- Open cargo tub of a powered trolley; holds 100 kg (1,000 N) and at least 90 litres of loose goods.
- Datum: on its underside, in the middle of the six screw holes; x right, y forward, z up.
- Stands on a flat platform with six M6 threads at x ±195, y −310, 0 and 310, in a steel frame. The screws hold it down through 22 mm washers.
- A stop button with a 22 mm threaded body goes through the front wall at x 235, z 200. Its lead comes down a 12 mm tube and leaves through the floor at x 227, y 343.5; a 9.5 mm plug must pass there.
- Stiffening bars, 15 mm square, are taped inside: one 650 mm long on each side at z 244, and one round the rear at z 295.
- People push at the rear with 220 N and hang straps on the sides.
- Room: 700 mm wide, 410 mm high.
- Rain, full sun, 0 to 40 °C.
- 200 a year.

At 200 a year a tub this size doesn't repay an injection mould, so I thermoform it in black ABS. Bare ABS turns brittle in full sun, so the sheet must have a cap of ASA on both faces. Drawing 10 mm sheet some 300 mm deep spreads it over about two and a half times its area and leaves a wall of about 4 mm. The walls lean out by 16 mm from floor to rim, which frees the tub from its tool, and the floor's edge has a 12 mm radius so that the sheet thins less there.

The rear rim is 303 mm high and the front 244 mm, so goods are lifted less from the front. A routed slot in the rear, about 175 × 42 mm, is the handle. Two U-shaped slots in each side each leave a tongue that points down and takes a strap pulled up over the goods. A strap that hangs down would slip off the tongue, so it must go through the slot and round the rim.

The screw holes are 10 mm for M6. In the sun ABS grows about 1.2 mm more than steel over the 310 mm to the end screws, and the holes leave 2 mm each way. The lead's hole is 16 mm.

The model, in CadQuery:

```python
"""Bin. The origin is on the ground, 240 mm below the brief's datum."""

import math
import cadquery as cq

SIDES = (-1, 1)  # left, right
HALF_WIDTH, CORNER_R = 305, 45
REAR_Y, REAR_CORNER_Y = -406, -322
FRONT_Y, FRONT_CORNER_Y = 410, 336  # bow of the front
BAND_TOP, STEP_Z, RIM_Z, FRONT_RIM_Z = 240, 473, 543, 484
BIN_WALL, BIN_FOOT_R = 4, 12
BIN_BELLY = [(BAND_TOP, 16), (355, 8.5), (STEP_Z - 6, 3.5)]  # height, inset
BIN_COLLAR = [(STEP_Z, 1.5), (RIM_Z, 0)]
LEDGE = 0.8  # the collar's step is formed as a ramp that ends outside in a sharp ledge
SLOPE_FROM, SLOPE_TO = 270, 366
HOOK_YS, HOOK_TOP = (115, -171), 527
HOOK = [(58, -19, 6), (73, 0, 3.5), (87, 0, 3.5), (64, -31, 5)]  # half of the slot round a strap hook
HANDLE_TOP = 521
HANDLE = [(83, 0, 6), (88, -12, 6), (61, -42, 6)]
BIN_SCREW_YS = (-310, 0, 310)
BIN_HOLE = 10
STOP_X = 235
STOP_Z = 440
STOP_HOLE = 22.5
CONDUIT_BEHIND = 32
CONDUIT_HOLE = 16
RAIL_X = 195


def slant(degrees):
    return math.tan(math.radians(degrees))


def outline(corners):
    """A closed outline; a corner's third number is its radius."""
    points = [c[:2] for c in corners]
    sketch = cq.Sketch().polygon(points + points[:1])
    for x, y, *radius in corners:
        if radius:
            sketch = sketch.reset().vertices(cq.selectors.NearestToPointSelector((x, y, 0))).fillet(radius[0])
    return sketch.reset()


def both_halves(half, at=(0, 0)):
    """The corners of a symmetric outline from those of its right half."""
    return [(at[0] + x, at[1] + y, *r) for x, y, *r in half + [(-x, y, *r) for x, y, *r in reversed(half)]]


def bow_angle(tip, corner_y):
    return 2 * math.atan((abs(tip - corner_y) - CORNER_R) / (HALF_WIDTH - CORNER_R))


def plan(z, inset):
    """The trolley's outline at a height: straight sides, bowed ends, round corners."""
    cx, r = HALF_WIDTH - CORNER_R, CORNER_R - inset
    path = cq.Workplane("XY", origin=(0, 0, z)).moveTo(cx + r, REAR_CORNER_Y)
    for tip, cy, way in ((FRONT_Y, FRONT_CORNER_Y, 1), (REAR_Y, REAR_CORNER_Y, -1)):
        bow = bow_angle(tip, cy)
        x, y = way * (cx + r * math.sin(bow)), cy + way * r * math.cos(bow)
        path = (
            path.lineTo(way * (cx + r), cy)
            .tangentArcPoint((x, y), relative=False)
            .threePointArc((0, tip - way * inset), (-x, y))
            .tangentArcPoint((-way * (cx + r), cy), relative=False)
        )
    return path.close().val()


def wall_at(rows, z):
    """Inset and lean, at a height, of the wall that is lofted through these rows."""
    def inset(h):
        return sum(value * math.prod((h - other) / (height - other) for other, _ in rows if other != height) for height, value in rows)
    return inset(z), inset(z + 0.5) - inset(z - 0.5)


def on_end(rows, end, x, z):
    """The plane that touches the bowed front (1) or rear (-1) wall at x and z: its z outward, its y up."""
    tip, corner_y = (FRONT_Y, FRONT_CORNER_Y) if end > 0 else (REAR_Y, REAR_CORNER_Y)
    inset, lean = wall_at(rows, z)
    r = CORNER_R + (HALF_WIDTH - CORNER_R) / math.sin(bow_angle(tip, corner_y)) - inset
    nx, ny = x / r, end * math.sqrt(1 - (x / r) ** 2)
    return cq.Plane(origin=(x, tip - end * (inset + r) + r * ny, z), xDir=(-ny, nx, 0), normal=(nx, ny, lean))


BIN_SCREWS = [(s * RAIL_X, y) for s in SIDES for y in BIN_SCREW_YS]
FAR = 2 * FRONT_Y  # beyond every wall
STOP_SEAT = on_end(BIN_BELLY, 1, STOP_X, STOP_Z)
CONDUIT_TOP = STOP_SEAT.toWorldCoords((0, 0, -CONDUIT_BEHIND))
CONDUIT_DROP = (CONDUIT_TOP.z - BAND_TOP) / STOP_SEAT.yDir.z  # down along the wall
CONDUIT_FOOT = [(CONDUIT_TOP - STOP_SEAT.yDir * CONDUIT_DROP).toTuple()[:2]]


def bin_body(wall=0, above=0):
    """The bin as a solid, or with a wall the room in it."""
    (ramp_z, ramp), (_, root), (_, rim) = BIN_BELLY[-1], *BIN_COLLAR
    rise, run_out = wall * slant(10), wall * slant(30)  # keep the wall even over the step
    belly = cq.Solid.makeLoft([plan(z + (wall if z == BAND_TOP else rise), inset + wall) for z, inset in BIN_BELLY])
    collar = plan(STEP_Z + run_out, root + wall)
    step = cq.Solid.makeLoft([plan(ramp_z + rise, ramp + wall), collar if wall else plan(STEP_Z, root + LEDGE)])
    return (
        cq.Workplane(obj=belly)
        .faces("<Z").edges().fillet(BIN_FOOT_R - wall)
        .union(step)
        .union(cq.Solid.makeLoft([collar, plan(RIM_Z + above, rim + wall)]))
    )


def slope_cut():
    return outline([(0, RIM_Z), (SLOPE_FROM, RIM_Z, 60), (SLOPE_TO, FRONT_RIM_Z, 20), (FAR, FRONT_RIM_Z), (FAR, FAR), (0, FAR)])


def hook_cut(y):
    return outline(both_halves(HOOK, (y, HOOK_TOP)))


def handle_cut():
    return outline(both_halves(HANDLE, (0, HANDLE_TOP)))


part = bin_body().cut(bin_body(BIN_WALL, 1))
for cut in (slope_cut(), *map(hook_cut, HOOK_YS)):
    part = part.cut(cq.Workplane("YZ").placeSketch(cut).extrude(FAR, both=True))
part = part.cut(cq.Workplane("XZ", origin=(0, REAR_Y, 0)).placeSketch(handle_cut()).extrude(CORNER_R, both=True))
for d, points in ((BIN_HOLE, BIN_SCREWS), (CONDUIT_HOLE, CONDUIT_FOOT)):
    part = part.cut(
        cq.Workplane("XY", origin=(0, 0, BAND_TOP)).pushPoints(points).circle(d / 2).extrude(2 * BIN_WALL, both=True)
    )
part = part.cut(cq.Workplane(STOP_SEAT).circle(STOP_HOLE / 2).extrude(2 * BIN_WALL, both=True))

result = part
```
